This is the body of a sealed pod for 26 wafers, 300 mm across, the first at height 44, pitch 10. Points are x/y/height in mm from wafer axis and docking plane, y towards the door. 50,000 a year.

- Show the wafers, stop blue light, bear washing at 70 °C. No metal, glue or mould release; at most four side slides.
- Door: 365 x 307, centre height 166.5, y 142 to 165.5. Its seal needs a flat land at y 140.5. Latch tips 28 wide reach 8 past top and bottom at x ±129, y 152 to 155; 50 N each. A socket in its back, 8 across and 7.5 deep at −165/142/56.5, takes a pin of the shell, so that the door goes in one way up only.
- M6 screws, 12 deep: hoist flange (220 N) ±37/±22/322; handles (110 N) ±176/43/282, ±176/−3/111; base ±62/112/9, ±138/10/9, ±52/−92/9.
- The handles' straps cross the roof at heights 309.5 to 315, from x ±46.5 (y −29 to 33) out to x ±164 (y 16 to 70).
- Card holder, No. 8-32: ±15/−166/145.
- Base's locating hole (−150/25) and slot (150/25), 4.2 wide. Its radio tag, 23 long, lies loose in an open cradle at 0/−147, top at height 20.9; the shell keeps it in.
- Bores for purge grommets, 24 across, heights 6–22, each with a filter disc 23.4 x 0.5 at its top: ±98/−126, ±142/107.
- Supports, moulded on later, grip through the side walls at y 78 and −74, five points each, 50 apart, the middle one at height 166.5.

Wafers must be visible but shaded from blue light, so the shell is injection moulded in amber polycarbonate, 3.5 mm thick. How much blue it stops is to be tested.

The core leaves through the door opening. Roof and floor therefore slope by 0.7° and the sides widen towards the door, which eases the core out; moulding without release agent is to be tested. Four slides form roof, floor and sides.

All 16 screw bosses are blind, so no screw opens a leak. The hoist's 220 N puts 55 N on each of four bosses. Over 12 mm of M6 thread that is 55 / (π × 6 × 12) = 0.24 MPa, and ribs spread the load across the roof.

The door's seal lands on a flat shoulder. The windows for the latch tips lie in front of it, outside the sealed room. Eight wedges centre the door with about 0.2 mm of play.

Ten 4.5 mm holes in each side wall let the supports' melt through, so that it can grip both faces.

The model, in build123d:

```python
"""Shell. The wafers' axis is z, the door faces +y, and z = 0 lies 2 above the docking plane."""

from functools import cache
from math import dist, radians, tan
from build123d import *

DRAFT, PIN_DRAFT = 0.7, 0.55
SLOPE = tan(radians(DRAFT))
PLATE = 3  # wall of base, flange, handles and door
RIB = 2.4
PLAY = 0.2
DATUM = -2  # z of the docking plane
SLOTS = 26
PITCH = 10
SLOT_Z = [DATUM + 44 + PITCH * k for k in range(SLOTS)]
RIVET_D = 4.5
RIVET_PITCH = 50
UPRIGHTS = [(158, 78, 6), (140, -74, 10)]  # x, y, width
WALL, EDGE_R = 3.5, 5
REAR, WINDOW_Y, WINDOW_X, FLOOR, ROOF = -167, -157.5, 76, 24, 303.5
PLAN = [(WINDOW_X, WINDOW_Y, 3), (86, REAR, 6), (123, -156, 6), (137, -84, 20), (158.5, -38, 110), (161, 160, 0)]  # x, y, radius
FIN = [(120, -154), (128, -154), (141, -82), (134, -82)]
PAD_D, PAD_X, PAD_Z = 12, 104, (54, 262)
SIDE_RIB = [(92, 0), (92, 7), (130, 15), (137, 30), (163, 32), (163, 0)]  # y, height
SIDE_X, SIDE_RIB_PITCH = 158.5, 58
RIB_TOP, RAIL_X, SPINE_X, RAIL_END, CROSS_Y = 313, 41, 18, 101, 110
FAN_ANGLE, FAN_Y, FAN_PITCH = 29, -54, 17
FAN = [(41, 146), (41, 148), (41, 144), (44, 139), (57, 134), (66, 129), (73, 124)]  # from x, to x
WING = [(RAIL_X, -96), (52, -101), (73, -137)]
FRONT_FANS = (-6, -7)  # the same ribs ahead of the straps
GUSSET_X = (SPINE_X, 63, 105, 150)
STRAP_POST, CORNER_RIB_Z = (62, -27), (260, 298)
DOOR_W, DOOR_H, DOOR_R, DOOR_Z = 365, 307, 20, DATUM + 166.5
FACE_Y, BACK_Y, SHOULDER_Y, DOOR_GAP = 165.5, 142, 140.5, 1
DOOR_T = FACE_Y - BACK_Y
FRAME = [(-19, 136.5), (7, 137.5), (7, 140.3), (4.3, 140.5), (4.7, 161.8), (10, 162), (10, FACE_Y)]  # beyond the door's edge, y
GUIDES, GUIDE_W, GUIDE_Z = [(0, DOOR_W, (-120, 120)), (90, DOOR_H, (-152, 152))], 12, (6, 13)  # wedges that centre the door
INDEX, INDEX_D, INDEX_L = (165, -110), 5, 8  # a pin of the frame lets the door in one way up only
KEY_X = 129
CAM_Z = 7
ARM_Z = CAM_Z + PLATE + PLAY
TIP_W = 28
ARM_TOP = ARM_Z + PLATE
FLANGE_Z = DATUM + 330
WELL_X = 37
NECK_L = 68
SEAT_Z = 320
SEAT_Y = 22
GRIP_TOP, GRIP_FOOT = (43, 258), (-3, 131)  # y, z
LUG_RISE = 22
LUG_X = 176
LUG_W = 26  # gussets widen each lug's seat, so that a sideways pull doesn't bend its screw
LUGS = [(GRIP_TOP[0], GRIP_TOP[1] + LUG_RISE), (GRIP_FOOT[0], GRIP_FOOT[1] - LUG_RISE)]
DECK_Z = 20
DOWEL_X = 150
DOWEL_Y = 25
DOWEL_D = 4
BASE_SCREWS, BASE_SEAT = [(s * x, y) for x, y in ((62, 112), (138, 10), (52, -92)) for s in (1, -1)], 7
TAG_D, TAG_L, TAG_Y, TAG_Z = 3.85, 23, -147, 15
INLETS, OUTLETS = [(98, -126), (-98, -126)], [(142, 107), (-142, 107)]
SOCKET_D = 24
SOCKET_Z = (4, 20)
PORT_D = 12
FILTER_SEAT = 19
STUD_X, STUD_Z, STUD_Y = 15, 143, -166
SCREW, STUD = (6, 1, 15), (4.17, 0.794, 9.85)  # diameter, pitch, length: M6 and No. 8-32 UNC
BOSS_D = 12
RUN_OUT = 1.5  # pitches of thread past the screw, and of hole past the thread
HALVES = [Rot(Z=0), Rot(Z=180)]
DOOR = Plane((0, BACK_Y, DOOR_Z), x_dir=(-1, 0, 0), z_dir=(0, 1, 0))
CUT, KEEP = Mode.SUBTRACT, Mode.INTERSECT


def both(points):
    """A half outline and its mirror image, as one loop."""
    return [*points, *[(-x, y) for x, y in reversed(points)]]


def rib(plane, outline, t=RIB):
    """A rib with that outline in the plane; it thins by the draft towards the plane's y."""
    low, high = min(y for _, y in outline), max(y for _, y in outline)
    with BuildPart() as part:
        with BuildSketch():
            Polygon(*outline, align=None)
        extrude(amount=t, both=True)
        with BuildSketch(Plane.ZY):
            Polygon(*both([(t / 2, low), (t / 2 - SLOPE * (high - low), high)]), align=None)
        extrude(amount=400, both=True, mode=KEEP)
    return part.part.moved(plane.location)


def upright(a, b, z, way=1):
    """The upright plane from a towards b, with its origin at height z and its y up (or down)."""
    return Plane((*a, z), x_dir=(b[0] - a[0], b[1] - a[1], 0), z_dir=(way * (b[1] - a[1]), way * (a[0] - b[0]), 0))


def peg(plane, d, length, draft=DRAFT):
    """A round boss or core, d across at the plane, thinning along its normal."""
    return Solid.make_cone(d / 2, d / 2 - length * tan(radians(draft)), length, plane) if draft else Solid.make_cylinder(d / 2, length, plane)


def pad(plane, w, h, r, length, draft=DRAFT):
    """The same, as a rectangle with round corners."""
    with BuildPart() as part:
        with BuildSketch(plane):
            RectangleRounded(w, h, r)
        extrude(amount=length, taper=draft)
    return part.part


def level(x, y, z, way=1):
    return Plane((x, y, z), x_dir=(1, 0, 0), z_dir=(0, 0, way))


def edge_places(sides):
    """Places on the door's edge, x pointing outward."""
    return [half * Rot(Z=side) * Pos(size / 2, along) for half in HALVES for side, size, places in sides for along in places]


def door_shape(rows):
    """A solid through the door's outline, grown by each row's first size at the height of its second."""
    with BuildPart() as part:
        for grow, z in rows:
            with BuildSketch(Plane.XY.offset(z)):
                RectangleRounded(DOOR_W + 2 * grow, DOOR_H + 2 * grow, DOOR_R + grow)
        loft(ruled=True)
    return part.part


def roof_plane(drop=0):
    return Plane((0, REAR, ROOF - drop), x_dir=(1, 0, 0), z_dir=(0, -SLOPE, 1))


def floor_plane(rise=0):
    return Plane((0, REAR, FLOOR + rise), x_dir=(1, 0, 0), z_dir=(0, SLOPE, 1))


@cache
def plan(inset):
    """The shell's outline from above, inset from its outer face."""
    with BuildSketch() as sketch:
        Polygon(*both([p[:2] for p in PLAN]), align=None)
        for x, y, r in PLAN[:-1]:
            fillet([v for v in sketch.vertices() if dist((abs(v.X), v.Y), (x, y)) < 0.01], r)
        if inset:
            offset(amount=-inset, kind=Kind.INTERSECTION)
    return sketch.sketch


@cache
def pod(inset, front):
    """The shell's body up to y = front; it widens towards the door."""
    with BuildPart() as part:
        extrude(plan(inset), FLANGE_Z, dir=(0, 0, 1))
        split(bisect_by=roof_plane(inset), keep=Keep.BOTTOM)
        split(bisect_by=floor_plane(inset), keep=Keep.TOP)
        split(bisect_by=Plane.XZ.offset(-front), keep=Keep.TOP)
        fillet([e for e in part.edges() - part.edges().filter_by(Axis.Z) if e.center().Y < front - 1], EDGE_R - inset)
    return part.part


@cache
def room(more=0):
    """The wafers' room and the recess for the door."""
    recess = door_shape([(DOOR_GAP - 0.4 + more, SHOULDER_Y - BACK_Y - more), (DOOR_GAP + more, DOOR_T)])
    return pod(WALL - more, BACK_Y) + recess.moved(DOOR.location)


def rivets():
    """Holes in the right wall, through which a support's melt joins its strips outside to its ties inside."""
    return [peg(Plane((x + 5, y, DOOR_Z + RIVET_PITCH * k), z_dir=(-1, 0, 0)), RIVET_D, 10) for x, y, _ in UPRIGHTS for k in range(-2, 3)]


def roof_ribs():
    """The right half of the ribs that spread the hoist's load."""
    foot = ROOF - 2
    h, seat = RIB_TOP - foot, SEAT_Z - foot

    def run(a, b, start=0, end=0, high=h):
        length = dist(a, b)
        return rib(upright(a, b, foot), [(0, 0), (length, 0), (length - end, high), (start, high)])

    def fan(x, k):
        return x, FAN_Y - FAN_PITCH * k + (x - RAIL_X) * tan(radians(FAN_ANGLE))

    front = SHOULDER_Y - 2
    rail = [(-RAIL_END, 0), (front, 0), (front, h), (55, h), (NECK_L / 2, seat), (-NECK_L / 2, seat), (-55, h), (6 - RAIL_END, h)]
    return [
        rib(upright((RAIL_X, 0), (RAIL_X, 1), foot), rail, PLATE),
        *[run(fan(a, k), fan(b + 4, k), end=22) for k, (a, b) in enumerate(FAN)],
        *[run(fan(RAIL_X, k), fan(GUSSET_X[-1], k), end=22) for k in FRONT_FANS],
        run(WING[0], WING[1], high=h + 0.5), run(WING[1], WING[2], start=-1, end=4, high=h + 0.5),
        run((SPINE_X, -RAIL_END - 2), (SPINE_X, front), 8),
        *[rib(upright((x, 0), (x, 1), foot), [(CROSS_Y, 0), (163, 0), (163, 25), (138, 23), (130, h - 0.5), (115, h - 3)], 2) for x in GUSSET_X],
        peg(level(*STRAP_POST, foot), 5, h - 0.5),
    ], run((0, -RAIL_END - 2), (0, front), 8)


def screw_seats():
    """The mouth of each blind boss, its normal pointing into the shell; the boss's height; its screw."""
    return [
        *[(level(x, y, SEAT_Z, -1), SEAT_Z - ROOF - SLOPE * (y - REAR), SCREW) for x in (WELL_X, -WELL_X) for y in (SEAT_Y, -SEAT_Y)],
        *[(level(x, y, BASE_SEAT), FLOOR - SLOPE * (y - REAR) - BASE_SEAT, SCREW) for x, y in BASE_SCREWS],
        *[(Plane((s * LUG_X, y, z), z_dir=(-s, 0, 0)), LUG_X - SIDE_X, SCREW) for s in (1, -1) for y, z in LUGS],
        *[(Plane((x, STUD_Y, STUD_Z), z_dir=(0, 1, 0)), WINDOW_Y - STUD_Y, STUD) for x in (STUD_X, -STUD_X)],
    ]


def door_guide():
    """A wedge in the frame: it lifts the door to the middle in the last of its way, and carries it there."""
    flat, ramp = GUIDE_Z
    back, face = SHOULDER_Y - BACK_Y - 1, PLAY - 0.4
    return rib(Plane.XZ, [(face - 0.05, back), (2, back), (2, ramp), (DOOR_GAP, ramp), (face + 0.1, flat)], GUIDE_W)


@cache
def make_shell():
    ribs, spine = roof_ribs()
    ribs += [rib(Plane((0, 0, z - 1), x_dir=(0, -1, 0), z_dir=(0, 0, 1)), [(-y, x) for x, y in FIN], PLATE) for z in SLOT_Z[:-1]]
    ribs += [rib(Plane((SIDE_X, 0, DOOR_Z + SIDE_RIB_PITCH * k), x_dir=(0, 1, 0), z_dir=(0, 0, -1)), SIDE_RIB) for k in range(-2, 3)]
    ribs.append(rib(Plane((SIDE_X, SIDE_RIB[0][0], DOOR_Z), x_dir=(0, 0, 1), z_dir=(0, 1, 0)), both([(134, 0), (130, 5)])))
    ribs.append(rib(Plane((WINDOW_X - 4, WINDOW_Y + 1, DOOR_Z), x_dir=(0, 0, 1), z_dir=(1, 0, 0)), both([(131, 0), (130, 3.5)])))
    ribs += [rib(Plane((SIDE_X - 1, *at), x_dir=(0, 1, 0), z_dir=(0, 0, -1)), both([(LUG_W / 2 + 3, 0), (LUG_W / 2, LUG_X - SIDE_X + 1)]), PLATE) for at in LUGS]
    low, high = CORNER_RIB_Z
    ribs.append(rib(Plane((WINDOW_X - 1, WINDOW_Y + 1, low), x_dir=(0, 0, 1), z_dir=(1, 0, 0)), [(0, 0), (high - low, 0), (high - low - 2, 4), (1, 4)], 4))
    ribs.append(peg(level(DOWEL_X, DOWEL_Y, DECK_Z - PLATE - 1), DOWEL_D, FLOOR + PLATE + 1 - DECK_Z, -PIN_DRAFT))
    (x0, y0, _), (x1, y1, _) = PLAN[1:3]
    ribs += [peg(Plane((PAD_X, y0 + (PAD_X - x0) * (y1 - y0) / (x1 - x0), z), z_dir=(y1 - y0, x0 - x1, 0)).offset(-1), PAD_D + 1, 1.5, 20) for z in PAD_Z]
    with BuildPart() as part:
        add(pod(0, SHOULDER_Y))
        add(door_shape([(grow, y - BACK_Y) for grow, y in FRAME]).moved(DOOR.location))
        add([spine, *ribs, *[r.mirror(Plane.YZ) for r in ribs]])
        add([peg(seat, BOSS_D - SCREW[0] + d, height + 1.5, -DRAFT) for seat, height, (d, _, _) in screw_seats()])
        add([peg(level(x, y, SOCKET_Z[0]), SOCKET_D + 5, FLOOR + 1 - SOCKET_Z[0], -DRAFT) for x, y in INLETS + OUTLETS])
        add(pad(level(0, TAG_Y, FLOOR + 1, -1), TAG_L - 6, RIB, 1, FLOOR + 0.6 - TAG_Z - TAG_D))  # keeps the tag in its cradle
        add(room(), mode=CUT)
        add([door_guide().moved(DOOR.location * place) for place in edge_places(GUIDES)])
        add(peg(level(*INDEX, SHOULDER_Y - BACK_Y), INDEX_D, INDEX_L).moved(DOOR.location))
        for seat, _, (d, pitch, _) in screw_seats():
            add([peg(seat, d, 2 * d + RUN_OUT * pitch, 0), peg(seat, d - pitch, 2 * d + 2 * RUN_OUT * pitch, 0)], mode=CUT)
        for x, y in INLETS + OUTLETS:
            under = FLOOR - SLOPE * (y - REAR)
            add(peg(level(x, y, SOCKET_Z[0]), SOCKET_D + 0.2, SOCKET_Z[1] - SOCKET_Z[0]), mode=CUT)
            add(peg(level(x, y, SOCKET_Z[0]), SOCKET_D + 2, 2, 30), mode=CUT)  # lead-in
            add([peg(level(x, y, SOCKET_Z[0]), d, z - SOCKET_Z[0]) for d, z in ((FILTER_SEAT, under), (PORT_D, under + 2 * WALL))], mode=CUT)
        for x in (KEY_X, -KEY_X):  # latch pockets
            for way in (1, -1):
                add(pad(level(x, BACK_Y + ARM_TOP - 2.5, DOOR_Z + way * DOOR_H / 2, way), TIP_W + 4, 5, 1, 8, -DRAFT), mode=CUT)
        add([*rivets(), *[rivet.mirror(Plane.YZ) for rivet in rivets()]], mode=CUT)
    return part.part


result = make_shell()
```
